Each side of a drone's camera gimbal ends in an open housing, with a motor in one and a bearing in the other. A closing piece keeps dust and fingers out.
- The housing's rim lies in a plane. Measured from the pitch axis, its outline is an arc of radius 8.6 mm in front and tapers into a flat tail that ends 12 mm behind the axis, 13.6 mm high. It is symmetric above and below. The wall is 1.1 mm thick.
- A 1.1 mm lead runs from the axis to the rear inside the housing, and comes within 0.25 mm of the rim's plane. It leaves through a window that begins 7.2 mm behind the axis.
- The gimbal rolls 35° each way, with the hull 19.5 mm above the axis and the ends of its rubber dampers 18.3 mm above it. The rim's plane is 18 mm from the roll axis.
- It bears no load beyond a touch, and isn't opened in service.
- Both sides of each drone need one: 120,000 a year.

Nothing loads this piece and it is never reopened, so it is a small ABS moulding, bonded on.

Because the outline is symmetric above and below, the same cap fits both sides when turned over. One shape serves all 120,000.

The plate is 1.2 mm thick and matches the housing's outline at the joint. Its edge slopes in at 30°. A low round boss, 8 mm across, marks the pitch axis outside. Together they stand 1.9 mm out from the rim, so the cap stays clear of the hull when the gimbal rolls: at 35° its upper edge comes to 17.5 mm above the axis, 0.8 mm below the dampers.

A rim 0.6 mm deep and 0.9 wide enters the housing with 0.1 mm of play and places the cap's round front. It stops 4 mm behind the axis, because the lead crosses to its window there. So it doesn't hold the tail: the cap can slip about 0.4 mm back, or swing its tail about 0.7 mm up or down. A nest with the housing's outline must keep the two flush while the adhesive sets. Inside the rim the plate is flat, as the lead passes only 0.25 mm away.

The part in FreeCAD (millimetres):

```python
"""Yoke cap."""

import math

import FreeCAD as App
import Part
from FreeCAD import Vector

POD_OUT = 18
POD_R = 8.6
POD_TAIL = 12
POD_TAIL_H = 13.6
CAP_T = 1.2


def lean(height, angle):
    return abs(height) * math.tan(math.radians(angle))


def polar(r, angle):
    return r * math.cos(math.radians(angle)), r * math.sin(math.radians(angle))


def pod(x0, x1, wall=0, draft=0):
    """A solid with the housing's outline, drawn in by wall and draft: round in front, with a flat tail behind."""
    levels = []
    for x, less in ((x0, wall), (x1, wall + lean(x1 - x0, draft))):
        r, tail, half = POD_R - less, POD_TAIL - less, POD_TAIL_H / 2 - less
        top, low = Vector(x, *polar(r, 75)), Vector(x, *polar(r, -75))
        front = Part.Arc(top, Vector(x, -r, 0), low).toShape()
        back = Part.makePolygon([low, Vector(x, tail, -half), Vector(x, tail, half), top])
        levels.append(Part.Wire([front, *back.Edges]))
    return Part.makeLoft(levels, True, True)


peg_h = CAP_T + 0.7 - 1
peg = Part.makeCone(4, 4 - lean(peg_h, 15), peg_h, Vector(POD_OUT + 1, 0, 0), Vector(1, 0, 0))
cap = pod(POD_OUT, POD_OUT + CAP_T, 0, 30).fuse(peg)

lip = pod(POD_OUT - 0.6, POD_OUT + 0.2, 1.2)
lip = lip.cut(pod(POD_OUT - 1, POD_OUT + 1, 2.1))
lip = lip.cut(Part.makeBox(30, 16, 40, Vector(0, 4, -20)))

result = cap.fuse(lip).removeSplitter()
Part.show(result)
```
